At the ends of their travel, a robot's shoulder and elbow run into rubber buffers. I need the block that carries these buffers on the arm casting.

Datum: centre of the seat, z away from the casting. The flat seat is at least 50 along x and 64 along y. It has a reamed hole Ø25, 25 deep, at the centre and four M6 threads, 17 deep, at x = ±14, y = ±20. A buffer must be able to go on either end, with its back at x = ±22, held by one M8 screw on the line y = 0, z = 16. The usual buffer's back measures 50 along y and 30 along z. One block on each robot carries a large buffer instead, 68 along y and 44 along z, and its seat is just 50 × 64.

Worst load: the shoulder drive pushes with 11,000 N·m at a radius of 224 mm, which is 49 kN along x. Each robot has three blocks, 450 a year in all.

Four M6 screws cannot hold 49 kN sideways by friction, so the push goes into the reamed hole. The block has a spigot Ø24.98, 24 long, in one piece with it. Its shear is 49,000 / 490 = 100 MPa, which suits tempered 42CrMo4.

The force acts 28 mm above the spigot's middle and tips the block with 1,370 N·m about its edge. If the screws take all of that, the two far ones bear about 18 kN each, just under the 19.5 kN proof load of M6 in class 12.9. Their heads are sunk 7 mm.

The body is 44 × 56 × 32, milled with its spigot from flat bar. The 44 puts the buffers' backs at ±22, and 56 × 32 backs the whole usual buffer. The large buffer overhangs the block by 6 all round. It so reaches 6 below the seat, where the casting stands out 3 past the block and is in its way. The large buffer's designer is therefore asked for a step along that whole edge of its back, 4 deep and 7 high, which clears the casting by 1 both ways. The buffer goes on with this step toward the casting; the block itself stays the same for both sizes. Both ends have an M8 thread 16 deep, so one block serves either direction. It is tumbled and painted, with spigot, seat and threads masked: the spigot has only 0.02 of play, and under paint it would not enter its hole. The model below has only the bare block, with the masking as a note at its head; the step belongs to the large buffer's own model.

CAD program (CadQuery, mm):

```python
"""Stop block. Its seat is z = 0; a buffer goes on either end. Spigot, seat and threads are masked before painting."""

import cadquery as cq

PITCH = {3: 0.5, 4: 0.7, 5: 0.8, 6: 1, 8: 1.25, 10: 1.5, 12: 1.75, 14: 1, 16: 2, 20: 2.5}
CLEARANCE = {3: 3.4, 4: 4.5, 5: 5.5, 6: 6.6, 8: 9, 10: 11, 12: 13.5, 16: 17.5}
COUNTERBORE = {5: 10, 6: 11, 8: 15, 10: 18, 12: 20}


def grid(us, vs):
    return [(u, v) for u in us for v in vs]


STOP_BLOCK, STOP_BLOCK_SCREWS, STOP_SPIGOT = (44, 56, 32), grid((-14, 14), (-20, 20)), (25, 24)  # the spigot takes the blow


def tapped(plane, origin, size, depth, spare=3):
    """Cutter for a tapped hole, drilled `spare` pitches past the thread. A negative depth runs against the plane's normal."""
    way = 1 if depth > 0 else -1
    thread = cq.Workplane(plane, origin=origin).circle(size / 2).extrude(depth)
    drilled = cq.Workplane(plane, origin=origin).circle(tap_drill(size) / 2).extrude(depth + way * spare * PITCH[size])
    return thread.union(drilled)


def tap_drill(size):
    return round(size - PITCH[size] + 0.001, 1)


spigot = (
    cq.Workplane("XY")
    .circle(STOP_SPIGOT[0] / 2 - 0.01)
    .extrude(-STOP_SPIGOT[1])
    .faces("<Z")
    .chamfer(1)
)

block = (
    cq.Workplane("XY")
    .box(*STOP_BLOCK, centered=(True, True, False))
    .edges("|Z")
    .fillet(2)
    .union(spigot)
)

block = (
    block.faces(">Z")
    .workplane(origin=(0, 0, STOP_BLOCK[2]))
    .pushPoints(STOP_BLOCK_SCREWS)
    .cboreHole(CLEARANCE[6], COUNTERBORE[6], 7)
)

for side in (1, -1):
    block = block.cut(tapped("YZ", (side * STOP_BLOCK[0] / 2, 0, STOP_BLOCK[2] / 2), 8, -side * 16))

result = block
```
